- Dark dividing line between the base and the body of a delivery robot, all the way round.
- Heights from the floor, radii from the robot's centre.
- Below: two half-round base covers, outer radius 240, inner 237, top edge at 298. They are thin and tend to spring out of round. The front one is on before the band; the rear one slides in from behind last of all, and comes off the same way for service.
- Above: the body's shells, lower edge at 308, put on later. The stack may vary by 0.5 mm.
- Everything inside at this height stays within radius 200, except the lower door's gearmotor. Its gearbox reaches radius 233.2 and comes down through the band with the body. The band goes on from above, before the body.
- It carries no weight. It should need no tools to fit.
- 1,000 a year.

A closed ring can do more than mark a line: it can keep the two base covers from bending inward. I therefore make it in one piece, although it is 479 mm across, and mould it in black ABS.

The visible part runs from 298 to 307.5 mm. The 0.5 mm left under the shells takes up the stack's tolerance. The outer radius is 239.7 at the foot, just inside the covers', so a small mismatch does not leave the band standing proud.

A lip 2.2 mm thick hangs 5 mm down inside the covers. Its radius of 236.5 to 236.7 leaves 0.3 to 0.5 mm to their inner wall, enough to drop in and still stop them bending inward. It cannot stop them springing outward, so the covers must be moulded with their ends about 1 mm inward, to lean on the lip. The front cover's ends then stand 0.5 to 0.7 mm in the lip's way, and are pressed outward by hand as the band goes in.

The band's smallest inner radius is 234.1, which leaves 0.9 mm to the lower door's gearbox. The lip must not grow inward.

There are no screws. The band rests on the covers' edges, and the shells above trap it. Until the rear cover is on, the band's rear half has nothing under it: it is held up by hand while the body and shells go on, and again as that cover slides in. The upright faces taper slightly, so the mould opens along the ring's axis.

CAD program (FreeCAD, mm):

```python
"""Black band. A ring between base and body; its lip stops the base covers bending inward."""

import FreeCAD as App
import Part
from FreeCAD import Vector

WALL = 3
STACK_GAP = 0.5  # left over the band, for the stack's tolerances
BASE_R = 240
BAND_Z = 298
SHELL_Z = 308

points = [(234.3, BAND_Z - 5), (236.5, BAND_Z - 5), (236.7, BAND_Z), (BASE_R - 0.3, BAND_Z), (BASE_R - 0.5, SHELL_Z - STACK_GAP),
          (236.3, SHELL_Z - STACK_GAP), (236.1, BAND_Z + WALL), (234.1, BAND_Z + WALL)]
profile = Part.makePolygon([Vector(r, 0, z) for r, z in points + points[:1]])
band = Part.Face(profile).revolve(Vector(0, 0, 0), Vector(0, 0, 1), 360)

result = band
Part.show(result)
```
